Front shell of an oil-filled underwater thruster; 200 a year, in sea water. Datum: shaft axis, z from the tip toward the propeller, mounting side −y.

- Motor can: 77.95 mm spigot with O-ring, entering from z = 54 to 42; three M4 screws at radius 51, at 90°, 235° and 305°.
- Electronics: 68 mm board at z = 36, plugs reaching z = 17 near the axis.
- Oil compensator at (0, −41.8): cap face z = 2, cap spigot 40.8 mm, diaphragm rim on a ledge at z = 8, 34 mm bore to z = 28.5, open to the oil; two M4 screws at x = ±29.3.
- Mount: 8 mm web whose top is at y = −65; M5 cross bolts at y = −73, z = 9 and 21.
- Connector 7/16-20 UNF at (0, −65, 37), facing −y.
- M6 oil filler at the tip; M4 earth screw at (0, 28, 24).
- Thrust 225 N both ways; oil up to 0.6 bar above the sea.

The oil balances the sea, so the shell needs strength for handling and thrust, not for depth. The dome's wall grows from 5 mm at the side to 7 mm at the tip, where the filler's seat leaves 6 mm for thread. At the corner of the compensator's seat it thins to 2.4 mm, which holds the oil's 0.6 bar and backs the squeezed rim of the diaphragm. The cap stops on its face at z = 2, so its screws can't press the rim harder.

Dome, compensator boss, mounting fork and lugs run into each other at odd angles. At 200 a year, investment casting in A356 makes them in one piece and saves milling them from a block. Only the faces that seal, locate or earth are machined, chiefly the 78 mm bore with its lead-in, the joint face, the compensator's steps, the connector's face and the fork.

The compensator's bore breaks into the dome, so oil passes without a drilled channel.

The fork has 6 mm cheeks either side of the web. Thrust acts 73 mm above the cross bolts and rocks the joint with 225 × 0.073 = 16.4 N m. The floor rests on the web, so the bolts don't resist that alone.

The earth screw has its own boss in the dome, with a 10 mm land kept free of paint.

The model, in CadQuery:

```python
"""Nose."""

import math
import cadquery as cq

UP = (0, 0, 1)
DOWN = (0, 0, -1)
PORT = (1, 0, 0)
FORE = (0, -1, 0)
SIDES = (-1, 1)

UNF = 11.11  # 7/16-20 UNF, the thread of wet-mate bulkhead connectors
PITCH = {4: 0.7}
CLEAR = {5: 5.5}  # ISO 273 medium
SLIP = 0.05  # a spigot is so much smaller than its bore
DOME_D, DOME_L, BAND_D, BAND_Z, SEAM_Z, NOSE_WALL = 82, 36, 90, 40, 54, 5
NOSE_BORE, BULKHEAD_Z = 78, 42
LUG_R, LUG_D, LUG_ANGLES = 51, 11, (90, 235, 305)
EAR_X, BOSS_Y = LUG_R * math.cos(math.radians(LUG_ANGLES[2])), LUG_R * math.sin(math.radians(LUG_ANGLES[2]))
BOSS_D, BOSS_Z, BOSS_END, KEEL_Y, KEEL_W = 46, 2, 47, -65, 20
OIL_BORE = 34
OIL_FLOOR = 28.5
OIL_SEAT_D = 41
OIL_LEDGE = 8
FORK_END, FORK_Y, FORK_BOLT_Y, FORK_BOLT_Z, WEB = 27, -80, -73, (9, 21), 8
NOSE_PORT = (0, KEEL_Y, 37)
FILLER = (0, 0, 1)
NOSE_EARTH, EARTH_BOSS, EARTH_LAND = (0, 28, 24), 13, 10  # a boss in the dome, and its bare face
FORK_BOLTS = [(KEEL_W / 2, FORK_BOLT_Y, z) for z in FORK_BOLT_Z]
LUG_SCREWS = [(LUG_R * math.cos(math.radians(a)), LUG_R * math.sin(math.radians(a)), SEAM_Z) for a in LUG_ANGLES]
OIL_CAP_SCREWS = [(s * EAR_X, BOSS_Y, BOSS_Z) for s in SIDES]
EARTH_THREAD = 6.5


def drilled(work, spots, d, depth, way=UP):
    """Round holes from spots into the work; way points out of it."""
    for spot in spots:
        work = work.cut(cq.Solid.makeCylinder(d / 2, depth, cq.Vector(*spot), cq.Vector(*way) * -1))
    return work


def tapped(work, spots, d, depth, way=UP):
    """A blind thread, with the tap drill three pitches deeper."""
    work = drilled(work, spots, d, depth, way)
    return drilled(work, spots, round(d - PITCH[d], 1), depth + 3 * PITCH[d], way)


def oil_flange(z, height):
    """The lozenge of the compensator's boss, without its round ends."""
    reach = math.acos((BOSS_D - LUG_D) / 2 / EAR_X)
    bx, by = BOSS_D / 2 * math.cos(reach), BOSS_D / 2 * math.sin(reach)
    ex, ey = EAR_X + LUG_D / 2 * math.cos(reach), LUG_D / 2 * math.sin(reach)
    return (
        cq.Workplane("XY", origin=(0, BOSS_Y, z))
        .moveTo(bx, -by)
        .lineTo(ex, -ey)
        .lineTo(ex, ey)
        .lineTo(bx, by)
        .threePointArc((0, BOSS_D / 2), (-bx, by))
        .lineTo(-ex, ey)
        .lineTo(-ex, -ey)
        .lineTo(-bx, -by)
        .threePointArc((0, -BOSS_D / 2), (bx, -by))
        .close()
        .extrude(height)
    )


def lugged(d, z, height, blend):
    """A ring with the three lugs that join nose and can, without their round ends."""
    ring = cq.Workplane("XY", origin=(0, 0, z)).circle(d / 2).extrude(height)
    for a in LUG_ANGLES:
        ring = ring.union(
            cq.Workplane("XY", origin=(0, 0, z))
            .transformed(rotate=(0, 0, a))
            .center(LUG_R - 6, 0)
            .rect(12, LUG_D)
            .extrude(height)
        )
    return (
        ring.edges("|Z")
        .filter(lambda e: abs(math.hypot(e.Center().x, e.Center().y) - d / 2) < 0.01 and abs(e.Center().y) > 1)
        .fillet(blend)
    )


def lug_post(angle, z):
    """The round end of a lug, from z up to the seam."""
    return (
        cq.Workplane("XY", origin=(0, 0, z))
        .transformed(rotate=(0, 0, angle + 180))
        .center(-LUG_R, 0)
        .circle(LUG_D / 2)
        .extrude(SEAM_Z - z)
    )


def nose_casting():
    """The nose as it is cast."""
    dome_r = DOME_L - 1
    dome = (
        cq.Workplane("XZ")
        .moveTo(0, 0)
        .lineTo(DOME_D / 2 - dome_r, 0)
        .tangentArcPoint((DOME_D / 2, dome_r), relative=False)
        .lineTo(DOME_D / 2, DOME_L)
        .lineTo(BAND_D / 2 - 0.5, BAND_Z)
        .lineTo(0, BAND_Z)
        .close()
        .revolve(360, (0, 0, 0), (0, 1, 0))
    )
    keel = (
        cq.Workplane("YZ")
        .moveTo(BOSS_Y, BOSS_Z)
        .lineTo(FORK_Y, BOSS_Z)
        .lineTo(FORK_Y, FORK_END - 5)
        .tangentArcPoint((FORK_Y + 5, FORK_END), relative=False)
        .lineTo(KEEL_Y, FORK_END)
        .lineTo(KEEL_Y, BOSS_END)
        .lineTo(BOSS_Y, BOSS_END)
        .close()
        .extrude(KEEL_W / 2, both=True)
    )
    room, roof = DOME_D / 2 - NOSE_WALL, NOSE_WALL + 2
    room_r = DOME_L - roof
    hollow = (
        cq.Workplane("XZ")
        .moveTo(0, roof)
        .lineTo(room - room_r, roof)
        .tangentArcPoint((room, DOME_L), relative=False)
        .lineTo(room, SEAM_Z)
        .lineTo(0, SEAM_Z)
        .close()
        .revolve(360, (0, 0, 0), (0, 1, 0))
    )
    x, y, z = NOSE_EARTH
    earth = cq.Workplane("XY", origin=(x, y, z + 1))
    hollow = hollow.cut(earth.circle(EARTH_BOSS / 2).extrude(-DOME_L)).cut(
        earth.center(0, EARTH_BOSS / 2).rect(EARTH_BOSS, EARTH_BOSS).extrude(-DOME_L)
    )
    casting = dome.union(lugged(BAND_D, BAND_Z, SEAM_Z - BAND_Z, 2)).union(oil_flange(BOSS_Z, BAND_Z - BOSS_Z))
    # the two lower lugs run down into the ears of the oil flange
    for angle, foot in zip(LUG_ANGLES, (BAND_Z, BOSS_Z, BOSS_Z)):
        casting = casting.union(lug_post(angle, foot))
    return casting.union(keel).cut(hollow)


bore = (
    cq.Workplane("XZ")
    .polyline([
        (0, BULKHEAD_Z - 0.5),
        (NOSE_BORE / 2, BULKHEAD_Z - 0.5),
        (NOSE_BORE / 2, SEAM_Z - 1),
        (NOSE_BORE / 2 + 1, SEAM_Z),
        (0, SEAM_Z),
    ])
    .close()
    .revolve(360, (0, 0, 0), (0, 1, 0))
)
nose = nose_casting().cut(bore)
for d, to in ((OIL_SEAT_D, OIL_LEDGE), (OIL_BORE, OIL_FLOOR)):
    nose = drilled(nose, [(0, BOSS_Y, BOSS_Z)], d, to - BOSS_Z, DOWN)
nose = nose.cut(cq.Workplane("XY", origin=(0, KEEL_Y - 10, 0)).box(WEB + SLIP, 20, 2 * FORK_END + 2))
nose = drilled(nose, [(0, 0, FILLER[2] - 2)], 13, 2, DOWN)
nose = drilled(nose, [FILLER], 6, 8, DOWN)
nose = drilled(nose, [NOSE_PORT], UNF, 14, FORE)
nose = drilled(nose, [NOSE_PORT], 9.8, 32, FORE)
nose = drilled(nose, FORK_BOLTS, CLEAR[5], KEEL_W, PORT)
nose = tapped(nose, LUG_SCREWS, 4, 10)
nose = tapped(nose, OIL_CAP_SCREWS, 4, 10, DOWN)
nose = drilled(nose, [(NOSE_EARTH[0], NOSE_EARTH[1], NOSE_EARTH[2] + 2)], EARTH_LAND, 2)
nose = tapped(nose, [NOSE_EARTH], 4, EARTH_THREAD)

result = nose
```
